Each unpowered corner wheel of a delivery robot turns on one of these, fixed in a suspension arm 36 mm thick with a 14 mm bore. Measured outward from the arm's outer face, the wheel's middle plane is at 51 mm, and its two 6001 bearings (bore 12, inner ring 17.1 mm outside) with the spacer between them fill 33 to 66 mm; the axle passes a cover at 17 to 20 mm through an upright slot 30 mm wide, in which it shifts by some 3 mm as the arm swings. A hard bump puts 310 N on the wheel, there is road salt, dealers change wheels with hand tools, and 400 are needed a year.

The wheel's outer row of rollers stands 13 mm beyond its middle plane and may take the bump alone. At the arm's face that gives 310 N x 64 mm = 19.8 N m. On the 14 mm seat that is 74 MPa, so plain C45 is ample. It is turned in two chuckings and zinc-plated against the salt.

A collar 19.5 mm across fills the space between arm and wheel and passes the 30 mm slot with room for the swing. Toward the wheel it steps down to 16 mm, so it touches only the bearing's inner ring and not its seal.

Both ends are M10 with a lock nut, so one spanner frees the wheel while the axle stays in its arm. The seat ends 2.5 mm inside the arm's inner face, and the journal 1 mm inside the outer bearing. That way each nut clamps its neighbour and not the axle's own shoulder. The arm's nut has a washer 2 mm thick under it; the wheel's nut has none. A standard M10 washer is 20 mm across, so at the outer bearing it would reach past the 17.1 mm inner ring and rub on the seal. Turned down to 16 mm it could still rub, for its 10.5 mm bore would lie on the 8 mm relief and let it drop by 1.25 mm. The nut's own face is at most 16 mm across and is centred by the thread, so it touches only the inner ring; it reaches 2 mm over the relief, and some 6 mm of its thread hold, besides its locking ring. A relief 3 mm long and 8 mm across separates each thread from its seat.

Seat and journal are 0.03 mm under size, so arm and wheel slide on by hand.

CAD program (CadQuery, mm):

```python
"""Stub axle. M10 at both ends. z runs outward from the wheel's middle plane, so the arm's outer face is at z = -51."""

import cadquery as cq

OMNI_X = 211
HUB_Z = (-18, 15)
BEARINGS = {6001: (12, 28, 8, 17.1), 6002: (15, 32, 9, 20.4), 6903: (17, 30, 7, 21.2)}  # bore, outside, width, inner ring
ARM_X = 142
ARM_W = 36
STUB_SEAT = 14

ARM_FACE = ARM_X + ARM_W / 2 - OMNI_X  # the arm's outer face on the stub axle
STUB_ENDS, STUB_COLLAR = (ARM_FACE - ARM_W - 15, HUB_Z[1] + 15), (ARM_FACE, HUB_Z[0])
STUB_RELIEFS = [(ARM_FACE - ARM_W - 0.5, ARM_FACE - ARM_W + 2.5), (HUB_Z[1] - 1, HUB_Z[1] + 2)]  # the wheel's nut bears on the bearing's inner ring itself, without a washer
STUB_PLAY = 0.03  # off seat and journal: g6 once they are plated, so the wheel slides on


def stub_profiles():
    """From each end to the collar, as (r, z)."""
    (low, high), (back, front), seat, journal = STUB_ENDS, STUB_COLLAR, (STUB_SEAT - STUB_PLAY) / 2, (BEARINGS[6001][0] - STUB_PLAY) / 2
    (inner_end, start), (stop, outer_end) = STUB_RELIEFS
    inner = [(3.8, low), (5, low + 1.2), (5, inner_end), (4, inner_end), (4, start), (seat - 0.5, start), (seat, start + 0.5), (seat, back), (9.75, back)]
    outer = [(3.8, high), (5, high - 1.2), (5, outer_end), (4, outer_end), (4, stop), (journal - 0.5, stop), (journal, stop - 0.5), (journal, front), (8, front), (8, front - 2), (9.75, front - 4)]
    return inner, outer


inner, outer = stub_profiles()
axle = (
    cq.Workplane("XZ")
    .polyline([(0, STUB_ENDS[0]), *inner, *reversed(outer), (0, STUB_ENDS[1])])
    .close()
    .revolve(360, (0, 0, 0), (0, 1, 0))
)

result = axle
```
